A robot gripper picks up empty pallets with a hook at each end, swung down by a rotary actuator. This part is the hook itself, carried on two arms that turn with the actuator's shaft.

With the hook down, from the shaft's axis and the pallet's middle line:
- Arms: flat outer faces 76 mm outboard of the shaft, 30 mm wide, centred 125 mm either side of the middle. Each has M6 threads 83 and 98 mm below the shaft.
- Pallet: its end lies 51.5 mm outboard of the shaft. Its top boards must be caught from below at 168 mm under the shaft. A stringer stands in the middle; the openings either side are free from 60 to 400 mm out.
- With the hook down, everything but what catches the boards must clear the pallet's end by 20 mm or more.

Load: 300 N a hook, pulling the hook shut, never open. The actuator gives 10 N m. 600 a year.

The load must hang outboard of the shaft to pull the hook shut. So the lips end right under the shaft, and the pallet rests on the 51.5 mm between there and its own end.

The hook is one piece of 4 mm S235, laser-cut, bent and powder-coated. Its web lies on the arms, 24.5 mm clear of the pallet. Two lips, each 105 mm wide and 80 mm long, start 115 mm either side of the middle and so straddle the stringer. If one lip took all 300 N at its tip, the stress would be 22.8 N m over 280 mm³, or 81 MPa.

A wide window, with two tabs standing in it, and two triangular openings lighten the web. The strip from each lip to its arm is still 37 mm wide. Half the load, 52 mm from the middle of the web's thickness, gives it 79 MPa. All 300 N at one lip's tip, 78 mm from there, would give it 237 MPa, just over the 235 at which S235 yields, if the 20 mm strip outside the triangle took no share; a fiftieth is enough to bring it under.

At about 1.3 kg the hook asks some 2 N m of the actuator when level.

The model, in CadQuery:

```python
"""Pallet hook, drawn swung up, with web and lips above the shaft and inboard of it. The origin is on the shaft's axis, in the hook's middle;
x runs along the shaft, +y inward and +z up. Half a turn about x swings it down. Swung down, the webs stand 24 mm clear of each end of a 1219 x 1016 pallet,
and the lips reach 50 mm into it, on both sides of its middle stringer and outboard of the shaft, so that its weight turns the hook shut."""

import cadquery as cq

CLEAR = {3: 3.4, 4: 4.5, 5: 5.5, 6: 6.6, 8: 9, 10: 11, 12: 13.5, 16: 17.5, 20: 22}
SWING_ARM_X = 110
SWING_ARM_T = 30
HOOK_HALF, HOOK_T, HOOK_OFFSET, HOOK_TOP, HOOK_LIP, HOOK_SCREWS = 220, 4, 76, 172, (105, 80), (83, 98)


def plate(corners):
    """A plate as thick as the web, in its place, through corners (x, height above the shaft)."""
    return cq.Workplane("XZ", origin=(0, HOOK_OFFSET + HOOK_T, 0)).polyline(corners).close().extrude(HOOK_T)


def both_halves(half):
    return half + [(-x, z) for x, z in half[::-1]]


def hook_web():
    """The web of a pallet hook below its lips."""
    bend, inner = HOOK_TOP - 2 * HOOK_T, HOOK_HALF - HOOK_LIP[0]
    side = [(150, 74), (HOOK_HALF, 140), (HOOK_HALF, bend), (inner, bend), (inner, bend - 5)]
    window = [(24, 112), (24, 130), (56, 130), (56, 112), (inner - 8, 112), (inner - 8, bend - 14)]
    web = (
        plate(both_halves(side))
        .edges("|Y").filter(lambda e: e.Center().z < 145).fillet(6)
        .edges("|Y").filter(lambda e: abs(e.Center().z - (bend - 5)) < 0.1).fillet(2)
    )
    web = web.cut(
        plate(both_halves(window))
        .edges("|Y").filter(lambda e: abs(e.Center().x) < 60).fillet(3)
        .edges("|Y").filter(lambda e: abs(e.Center().x) > inner - 8.1).fillet(6)
    )
    for way in (1, -1):
        web = web.cut(plate([(way * 144, 96), (way * 194, 143), (way * 144, 143)]).edges("|Y").fillet(4))
    screws = [(way * (SWING_ARM_X + SWING_ARM_T / 2), z) for way in (1, -1) for z in HOOK_SCREWS]
    return web.cut(
        cq.Workplane("XZ", origin=(0, HOOK_OFFSET + HOOK_T, 0))
        .pushPoints(screws)
        .circle(CLEAR[6] / 2)
        .extrude(HOOK_T)
    )


y, z = HOOK_OFFSET + HOOK_T, HOOK_TOP - HOOK_T
result = hook_web()
for x in (-HOOK_HALF, HOOK_HALF - HOOK_LIP[0]):
    lip = (
        cq.Workplane("YZ", origin=(x, 0, 0))
        .moveTo(y, z - 2 * HOOK_T)
        .lineTo(y, z - HOOK_T)
        .tangentArcPoint((y - 2 * HOOK_T, HOOK_TOP), relative=False)
        .lineTo(y - HOOK_LIP[1], HOOK_TOP)
        .lineTo(y - HOOK_LIP[1], z)
        .lineTo(HOOK_OFFSET - HOOK_T, z)
        .tangentArcPoint((HOOK_OFFSET, z - HOOK_T), relative=False)
        .lineTo(HOOK_OFFSET, z - 2 * HOOK_T)
        .close()
        .extrude(HOOK_LIP[0])
    )
    result = result.union(lip)
```
